In the toy's remote, three AAA cells lie in series. We need the contact at the free minus pole, which passes the current to a soldered lead.

Datum is the cell's axis, with "down" into the housing. The contact goes down into a moulded slot 0.6 mm wide, whose floor is 4.4 mm below the axis. The slot is 9.0 mm across at its floor, 9.08 at the axis, and its lower corners close on a sheet of 0.3 mm. From the floor a passage 3 mm wide leads out of the cells' bay into the remote's inside, through a wall that ends 6.6 mm below the axis. The remote's circuit board begins 8.25 mm below the axis. Toward the cell, the wall has a window 6.2 mm wide.

A coil spring, 5.5 mm outside and of 0.5 mm wire, must sit on the contact, centred on the axis. It pushes with about 4.5 N, and 7 N when pressed solid. The current is 25 mA. Cells may leak and fingers sweat. Order quantity: 100,000 a year.

Slot and spring ask for a flat plate with something round to hold the coil. One progressive stamping from 0.3 mm steel strip does both. Nickel plating resists corrosion and takes solder, and 25 mA needs nothing better than steel.

The plate is 8.6 mm wide and 8.8 mm high. A barb on each side brings it to 9.24 mm, so it bites 0.08 mm into each wall of the slot and stays without a screw. Chamfered corners help it in, and the slot's narrow lower corners stop it from rattling.

For the spring, a collar is drawn up 0.7 mm from the plate. It is 4.56 mm across, and the spring's inside is 4.5, so the first coil grips it. Coils vary by more than these 0.06 mm, so the collar's rim, which stands 0.2 mm above the first coil, is then crimped over it. It fits through the window with room to spare. The push of the spring goes straight into the slot's back wall.

A tail 2.6 mm wide runs down through the passage and stands 1.3 mm out of the bay, where the lead is soldered. That leaves 0.35 mm to the circuit board, so the solder must stay on the tail's faces and off its end.

The part in CadQuery (millimetres):

```python
"""AAA minus terminal."""

import math
import cadquery as cq

RIB = 1.3
PIN_DRAFT = 0.55
GRIP = 0.08
LEAD_IN = 0.5
AAA = dict(d=10.3, length=44.3, pip=3.7, pitch=11.6, door=(20, 30.5), hooks=10, screw=35, plate=(9, 8.8), dimple=1.8, window=4.2, tail=1.3)
DOOR_T = 1.5
STRIP_T = 0.3
TAIL_W = 2.6
BARB_L = 2.4
BARB_H = 0.3
COLLAR_H = 0.7
CELL_SPRING = dict(wire=0.5, outer=5.5, active_coils=4, free_length=8.5, fitted_length=5)  # at each minus pole: 3 N on the shortest IEC cell, and 730 MPa when solid


def cell_level(cell):
    return DOOR_T + 0.5 + cell["d"] / 2


def bay_floor(cell):
    return cell_level(cell) + cell["d"] / 2 + 0.15


def slot_half(cell):
    return cell["plate"][0] / 2


COLLAR_BORE = CELL_SPRING["outer"] - 2 * CELL_SPRING["wire"] + 0.06 - STRIP_T


def contact_flat(cell):
    """Outline of a contact; Y is up, out of the bay."""
    high, tail = cell["plate"][1] / 2, cell_level(cell) - bay_floor(cell) - RIB - cell["tail"]
    barb = slot_half(cell) + high * math.tan(math.radians(PIN_DRAFT)) + GRIP
    half = barb - BARB_H
    edge = [(half - LEAD_IN, -high), (half, LEAD_IN - high), (half, -BARB_L / 2), (barb, -BARB_H), (barb, BARB_H), (half, BARB_L / 2), (half, high - LEAD_IN), (half - LEAD_IN, high)]
    return edge + [(-x, -y) for x, y in edge] + [(-TAIL_W / 2, -high), (-TAIL_W / 2, tail), (TAIL_W / 2, tail), (TAIL_W / 2, -high)]


cell = AAA

plate = cq.Workplane("XY").polyline(contact_flat(cell)).close().extrude(STRIP_T)
collar = cq.Workplane("XY").circle(COLLAR_BORE / 2 + STRIP_T / 2).extrude(STRIP_T + COLLAR_H)
bore = cq.Workplane("XY", origin=(0, 0, -1)).circle(COLLAR_BORE / 2).extrude(3)

result = plate.union(collar).cut(bore)
```
